The front of a robot mower rests on one swivelling wheel, and this part is the upright pivot between its fork and the chassis. Heights are from the lower face of the lower bearing. Two 608 bearings (8 x 22 x 7) sit at 0 to 7 and 25 to 32, with a spacer between them, and the pivot must keep them from sliding apart. The fork's crown is 2 mm sheet with a 6.2 mm hole; its upper face lies at -3, and it has to turn clear of the bearing's outer ring. The wheel's axle is at -43. If the wheel hits a paving edge at full speed, it is pushed back with an estimated 370 N at the axle. The stem gets wet and muddy, and is fitted from below.

Everything here is round and wet, so the stem is turned from stainless 303, which cuts freely.

An 8 mm journal runs through both bearings. Below it a collar 12 mm across and 3 thick touches only the lower inner ring, and sets the fork 3 mm clear. A groove at 32 takes a 6 mm retaining clip, which holds bearings and spacer against the collar with 0.1 mm of play. Under the collar an M6 thread, with a 4.6 mm relief, clamps the fork by a lock nut.

The knock makes 370 N × 46.5 mm = 17 N m at the middle of the lower bearing, or about 340 MPa in 8 mm. That is above the yield of soft 303, so the bar must be cold-drawn, and the case needs a test. At the fork the collar takes the tilt: 15 N m over its 6 mm radius pulls the thread with about 2.5 kN.

The model, in CadQuery:

```python
"""Caster stem, upright; the lower face of the lower bearing, from which the brief counts its heights, lies at z = 80."""

import cadquery as cq

FORK_T = 2
FORK_TOP = 77
CASTER_SEAT = (80, 112)


def groove(d, z0, z1):
    """A ring that cuts a groove round a shaft, down to the diameter d."""
    return cq.Workplane("XY", origin=(0, 0, z0)).circle(d).circle(d / 2).extrude(z1 - z0)


STEM_TOP, STEM_FOOT = CASTER_SEAT[1] + 2.5, FORK_TOP - FORK_T - 8.5
STEM_GROOVE, STEM_RELIEF = (6, 0.8), (4.6, 1.5)
STEM_PROFILE = [(2.4, STEM_FOOT), (3, STEM_FOOT + 0.6), (3, FORK_TOP), (6, FORK_TOP), (6, CASTER_SEAT[0]), (4, CASTER_SEAT[0]), (4, STEM_TOP - 0.5), (3.5, STEM_TOP)]

stem = (
    cq.Workplane("XZ")
    .polyline([(0, STEM_FOOT), *STEM_PROFILE, (0, STEM_TOP)])
    .close()
    .revolve(360, (0, 0, 0), (0, 1, 0))
    .cut(groove(STEM_GROOVE[0], CASTER_SEAT[1], CASTER_SEAT[1] + STEM_GROOVE[1]))  # DIN 6799 groove
    .cut(groove(STEM_RELIEF[0], FORK_TOP - STEM_RELIEF[1], FORK_TOP))  # relief of the M6 thread
)

result = stem
```
